A fork of our stacker has two upright side bars at its heel. They need a tie between them, and goods that lean back need something to rest on. Two per truck, 400 a year.

Heights are from the floor with the fork down. The bars' inner faces are 110 mm apart. Their front faces are level, and the fork's top is at 90. The corner between fork and bars is rounded up to 105, bends hard, and must stay free of welds. The bars' upper front corners start to round at 390. The carriage stands 40 mm behind the front faces, and an 8 mm tube has to pass up between.

The worst push comes when the truck drives goods against a wall: 2.6 kN, all on one heel.

This is a plain rectangle, laser-cut from S355 and tumbled to take off its sharp edges. It has no holes or bends.

Its 110 mm width fills the gap between the bars. It starts at 125 mm, 20 above the end of the rounded corner, so its welds stay out of the place that bends hardest. It ends at 390, where the bars' top corners begin to round.

The thickness is 8 mm. If the whole 2.6 kN pressed on the middle of only 100 mm of its height, with both edges welded, it would see 2,600 x 110 / 8 = 36 N m, or about 34 MPa. Set level with the bars' front faces, it leaves 32 mm behind it for the tube.

CAD program (build123d, mm):

```python
"""Heel plate. Ties a fork's stiffeners above their corners.

Drawn lying flat: y is the height from the floor, and the front face is at z = 0.
"""

from build123d import *

FORK_W = 180
HEEL_T = 8
HEEL_Z = (125, 405)
HEEL_R = 15
STIFFENER_T = 35


def block(x0, x1, y0, y1, z0, z1, radius=0, mode=Mode.ADD):
    with BuildSketch(Plane.XY.offset(z0)) as outline:
        with Locations(((x0 + x1) / 2, (y0 + y1) / 2)):
            RectangleRounded(x1 - x0, y1 - y0, radius) if radius else Rectangle(x1 - x0, y1 - y0)
    extrude(outline.sketch, z1 - z0, mode=mode)


half = FORK_W / 2 - STIFFENER_T
with BuildPart() as part:
    block(-half, half, HEEL_Z[0], HEEL_Z[1] - HEEL_R, 0, HEEL_T)

result = part.part
```
